This piece supplies the pale stripes in a black mark on a pool robot's right flank, and holds that mark in its window from inside. The wall is 2.5 mm thick. From the window's lower front corner on the inner face, in mm rearward and up the slope, its corners are (0, 0), (70.3, 5.0), (74.7, 14.8) and (-8.3, 13.8).

The black piece, of ASA, ends level with the wall's inner face and stands 1.2 mm proud outside. There its rim laps the wall by 1.15 mm along the top, at least 0.3 mm at the ends and only 0.05 mm along the lower edge. It has two through slots, 71.7 and 54.2 mm long and 2.3 mm high. They start 1.4 mm ahead of and 1.6 mm behind the datum, and are centred 10.9 and 6.8 mm up. Expect sun, pool water and a push from a finger. Yearly need: 20,000.

Stripes that cannot peel have to be solid, so two bars of pale ASA come through the black piece from behind. ASA on ASA can also be welded ultrasonically, and the two pieces then clamp the wall between them without screws. Two flat faces would spread the vibration and weld unreliably, so the plate has a ridge that starts the weld. It stands midway between the bars, where it meets the 1.8 mm of black plastic between the slots. It is as long as the shorter bar and of triangular section, 0.8 mm wide at its foot and 0.4 mm high, and melts away as the plate comes to rest on the wall.

The clamp is a plate 1.6 mm thick that lies on the wall's inner face. It follows the window's outline but is 0.6 mm larger all round, so it cannot be pulled through.

The bars are 71.5 and 54 mm long and 2.1 mm high at the root, which leaves 0.1 mm to the slots on each side. They rise 4.1 mm from the wall's inner face and end 0.4 mm above the black surface, so the stripes can be felt as well as seen. With 1° of draft they lose only 0.07 mm on each side on the way. The mould is two plates, parted at the foot of the bars.

The model, in OpenSCAD:

```openscad
// Right insert back. Drawn for the left flank and mirrored at the end: x then runs forward, y up the slope, and z outward from the wall's outer face.
// The window's lower front corner on the wall's inner face lies at (51.7, 194.1, -2.5).

$fn = 96;

WALL = 2.5;  // covers
DRAFT = 1;
INSERT_CORNERS = [[-52, 193.5], [19, 198.5], [24, 209.5], [-61, 208.5]];  // the plate's outline before mirroring: [rearward, up the slope]
INSERT_R = 2.5;
INSERT_T = 1.6;
INSERT_DRAFT = 2;
INSERT_BARS = [[-53, 18.5, 205], [-50, 4, 200.9]];  // front end, rear end, middle up the slope
INSERT_BAR_H = 2.1;
INSERT_BAR_R = 0.8;
INSERT_PROUD = 1.2;
RIDGE_W = 0.8;  // starts the ultrasonic weld and melts away in it
RIDGE_H = 0.4;
eps = 0.01;

function unit(v) = v / norm(v);

// The corners of a closed, anticlockwise outline, moved inward by the same distance from every edge.
function inset(points, by) = [
    for (i = [0 : len(points) - 1])
        let (
            n = len(points),
            a = unit(points[i] - points[(i + n - 1) % n]),
            b = unit(points[(i + 1) % n] - points[i])
        )
        points[i] + by * [-a.y - b.y, a.x + b.x] / (1 + a * b)
];

function oblong(u, v) = [[u[0], v[0]], [u[1], v[0]], [u[1], v[1]], [u[0], v[1]]];

// A convex outline with rounded corners, drawn from level `start` to `end`; it narrows by the draft on the way.
module drafted(points, radius, start, end, draft = DRAFT, grow = 0) {
    r_start = radius + grow;
    r_end = r_start - abs(end - start) * tan(draft);
    hull()
        for (p = inset(points, radius))
            translate([p.x, p.y, min(start, end)])
                cylinder(
                    h = abs(end - start),
                    r1 = start < end ? r_start : r_end,
                    r2 = start < end ? r_end : r_start
                );
}

module insert_bars() {
    for (bar = INSERT_BARS)
        drafted(
            oblong([bar[0], bar[1]], [bar[2] - INSERT_BAR_H / 2, bar[2] + INSERT_BAR_H / 2]),
            INSERT_BAR_R, -WALL - eps, INSERT_PROUD + 0.4, grow = eps * tan(DRAFT)
        );
}

// Of triangular section, midway between the bars and as long as the shorter one.
module weld_ridge() {
    start = INSERT_BARS[1][0];
    end = INSERT_BARS[1][1];
    middle = (INSERT_BARS[0][2] + INSERT_BARS[1][2]) / 2;
    translate([start, 0, 0])
        rotate([90, 0, 90])
            linear_extrude(end - start)
                polygon([
                    [middle - RIDGE_W / 2, -WALL - eps],
                    [middle + RIDGE_W / 2, -WALL - eps],
                    [middle + RIDGE_W / 2, -WALL],
                    [middle, RIDGE_H - WALL],
                    [middle - RIDGE_W / 2, -WALL]
                ]);
}

mirror([1, 0, 0])
    union() {
        drafted(INSERT_CORNERS, INSERT_R, -WALL, -WALL - INSERT_T, INSERT_DRAFT);
        insert_bars();
        weld_ridge();
    }
```
